At the rear end of a motor's hollow shaft, a 6 × 2.5 mm disc magnet must turn true above an angle chip, and the shaft must be kept from sliding out of its bearings. Distances are from the shaft's end face. Inward, the shaft offers a 7.5 mm socket 1.6 deep, then an M7 × 0.5 thread from 1.85 to 5.3. Outward, the 10 mm bore bearing race stands 0.5 proud; on it lie a 0.2 shim and a wave washer of 10.1 bore, 13 outside and 65 N/mm, which is 0.6 high when free and must press with 16 N. The magnet's outer face belongs at 4.6 and the chip at 5.35. The housing leaves a 16.8 mm bore around it all. The shaft turns both ways, and 2,000 units are built a year.

Sixteen newtons mean squeezing the washer by 0.25, to 0.35 mm. The flange must therefore stand 0.5 + 0.2 + 0.35 = 1.05 mm from the shaft's end, and a 9.9 mm collar of exactly that length sets it. The collar stops on the shaft, so the screw can be tight while the bearing feels only the washer.

A thread centres poorly, so a 7.47 mm pilot, 1.2 long, does that in the socket. Behind it a 6.3 mm neck gives the thread its run-out, and 3 mm of M7 × 0.5 holds. The thread goes in with thread locker, since a shaft that turns both ways could work it loose. Thread and pilot are turned in one chucking, and the 6.05 mm magnet pocket is bored true to them. Brass C360 cuts cleanly and does not draw off the magnet's field, as steel would. The 13.4 mm flange backs the whole washer, and six flats, 8 across, take a nut driver.

The model, in OpenSCAD:

```openscad
/* Magnet holder. Brass screw, M7 x 0.5, that centres the encoder's magnet. It is tightened to 0.6 N m with its collar on the shaft's end,
so that only the wave washer's force goes through the balls; z = 0 at its open end and runs inward, with the shaft's end face at z = 4.6.
A name that ends in _AT is a level from the motor's rear face, where the shaft's end face lies at 11.3. */

$fn = 96;
eps = 0.01;

EDGE = 0.1;  // broken edge at a seam
LEAD_IN = 0.3;  // chamfer where a piece goes in
FLANGE_T = 0.8;
REAR_FLANGE_AT = 11.6;
REAR_BEARING_AT = REAR_FLANGE_AT - FLANGE_T;
SHAFT_END_AT = REAR_BEARING_AT + 0.5;
SHIM_T = 0.2;
WAVE_FITTED = 0.35;
WAVE_AT = REAR_BEARING_AT - SHIM_T - WAVE_FITTED;
SENSOR_T = 2.5;
SENSOR_POCKET_D = 6.05;
SENSOR_AT = 6.7;
HOLDER_D = 9;
HOLDER_AF = 8;
HOLDER_FLANGE_D = 13.4;
HOLDER_FLANGE_T = 1;
HOLDER_COLLAR_D = 9.9;
PILOT_D = 7.5;
PILOT_L = 1.2;
PILOT_PLAY = 0.03;
HOLDER_THREAD = 7;
HOLDER_THREAD_L = 3;
HOLDER_NECK_D = 6.3;
HOLDER_NECK_L = 0.8;
HOLDER_FLANGE_AT = WAVE_AT - HOLDER_FLANGE_T;
HOLDER_NECK_AT = SHAFT_END_AT + PILOT_L;
HOLDER_THREAD_AT = HOLDER_NECK_AT + HOLDER_NECK_L;
HOLDER_END_AT = HOLDER_THREAD_AT + HOLDER_THREAD_L;

HOLDER_SHANK = [
    [HOLDER_THREAD / 2 - LEAD_IN, HOLDER_END_AT],
    [HOLDER_THREAD / 2, HOLDER_END_AT - LEAD_IN],
    [HOLDER_THREAD / 2, HOLDER_THREAD_AT]
];
HOLDER_NECK = [
    [HOLDER_NECK_D / 2, HOLDER_THREAD_AT],
    [HOLDER_NECK_D / 2, HOLDER_NECK_AT]
];
HOLDER_STEPS = [
    [(PILOT_D - PILOT_PLAY) / 2 - LEAD_IN, HOLDER_NECK_AT],
    [(PILOT_D - PILOT_PLAY) / 2, HOLDER_NECK_AT - LEAD_IN],
    [(PILOT_D - PILOT_PLAY) / 2, SHAFT_END_AT],
    [HOLDER_COLLAR_D / 2 - EDGE, SHAFT_END_AT],
    [HOLDER_COLLAR_D / 2, SHAFT_END_AT - EDGE],
    [HOLDER_COLLAR_D / 2, WAVE_AT],
    [HOLDER_FLANGE_D / 2, WAVE_AT]
];
HOLDER_HEAD = [
    [HOLDER_FLANGE_D / 2, HOLDER_FLANGE_AT],
    [HOLDER_D / 2, HOLDER_FLANGE_AT],
    [HOLDER_D / 2, SENSOR_AT + LEAD_IN],
    [HOLDER_D / 2 - LEAD_IN, SENSOR_AT]
];
HOLDER_POCKET = [
    [SENSOR_POCKET_D / 2 + LEAD_IN, SENSOR_AT],
    [SENSOR_POCKET_D / 2, SENSOR_AT + LEAD_IN],
    [SENSOR_POCKET_D / 2, SENSOR_AT + SENSOR_T]
];

module holder_body() {
    rotate_extrude()
        polygon(concat(
            [[0, HOLDER_END_AT]],
            HOLDER_SHANK,
            HOLDER_NECK,
            HOLDER_STEPS,
            HOLDER_HEAD,
            HOLDER_POCKET,
            [[0, SENSOR_AT + SENSOR_T]]
        ));
}

// flats for a nut driver
module driver_flats() {
    translate([0, 0, HOLDER_FLANGE_AT])
        mirror([0, 0, 1])
            linear_extrude(HOLDER_FLANGE_AT - SENSOR_AT + eps)
                difference() {
                    circle(d = HOLDER_FLANGE_D);
                    circle(d = HOLDER_AF / cos(30), $fn = 6);
                }
}

module holder() {
    translate([0, 0, -SENSOR_AT])
        difference() {
            holder_body();
            driver_flats();
        }
}

holder();
```
